Each wheel of a small indoor cart is turned through an axle by a 37 mm gearmotor of 0.3 kg, and this part holds one such motor on a rail 20 mm wide, which runs parallel to the shaft and takes M5 nuts in its top slot. With the rail's top as zero, the shaft stands 18 mm up over the rail's centre line and the round gearbox's centre 25 mm up; the gearbox's face has a 12 mm boss round the shaft and four M3 threads on a 31 mm circle, 30 degrees above and below level. The motor's body lies over the rail, its torque reaches 3.5 N m, and eight brackets are needed a year.

The part is an angle: a face for the gearbox and a foot for the rail. Eight a year suit 2 mm S235, cut by laser, bent once to an inner radius of 2 and painted.

The foot runs back under the motor, so the bracket adds no length. The gearbox's underside is 25 - 18.5 = 6.5 mm above the rail. Foot, washer and button head stack up to 2 + 1 + 2.75 = 5.75, so the two M5 screws fit beneath, but they must go in before the motor.

The foot is 40 wide on a 20 wide rail. The peak torque tries to roll it over the rail's edge, 10 mm from the screws: 3.5 / 0.010 = 350 N, or 175 N for each screw, which is little for an M5.

The upright ends in a 20 mm radius about the gearbox's centre. Its eye of 12.5 clears the boss, and four 3.4 holes take the gearbox's screws.

CAD program (CadQuery, mm):

```python
"""Motor bracket. z = 0 is the underside of the foot, y = 0 the face that the gearbox seats on."""

import math
import cadquery as cq


def polar(r, angle):
    return r * math.cos(math.radians(angle)), r * math.sin(math.radians(angle))


def ring(d, angles=(45, 135, 225, 315)):
    return [polar(d / 2, a) for a in angles]


def about(centre, points):
    return [(centre[0] + a, centre[1] + b) for a, b in points]


CLEAR = {2: 2.5, 3: 3.4, 4: 4.5, 5: 5.5}  # clearance holes
AXLE_H = 18
GEAR_OFF = 7
GEAR_SCREWS = about((0, GEAR_OFF), ring(31, (30, 150, 210, 330)))
BRACKET_T, BRACKET_R, BRACKET_W, BRACKET_FOOT, BRACKET_HOLES, BRACKET_EYE, BRACKET_CORNER = 2, 2, 40, 42, (15, 33), 12.5, 3

top = AXLE_H + GEAR_OFF
bracket = (
    cq.Workplane("YZ")
    .polyline([(-BRACKET_T, 0), (BRACKET_FOOT, 0), (BRACKET_FOOT, BRACKET_T), (0, BRACKET_T), (0, top), (-BRACKET_T, top)])
    .close()
    .extrude(BRACKET_W / 2, both=True)
    .edges(cq.selectors.NearestToPointSelector((0, 0, BRACKET_T)))
    .fillet(BRACKET_R)
    .edges(cq.selectors.NearestToPointSelector((0, -BRACKET_T, 0)))
    .fillet(BRACKET_R + BRACKET_T)
    .edges("|Z and >Y")
    .fillet(BRACKET_CORNER)
)

face = cq.Workplane("XZ", origin=(0, 0, AXLE_H))
bracket = (
    bracket
    .union(face.center(0, GEAR_OFF).circle(BRACKET_W / 2).extrude(BRACKET_T))
    .cut(face.circle(BRACKET_EYE / 2).extrude(BRACKET_T))
    .cut(face.pushPoints(GEAR_SCREWS).circle(CLEAR[3] / 2).extrude(BRACKET_T))
    .cut(cq.Workplane("XY").pushPoints([(0, y) for y in BRACKET_HOLES]).circle(CLEAR[5] / 2).extrude(BRACKET_T))
)

result = bracket
```
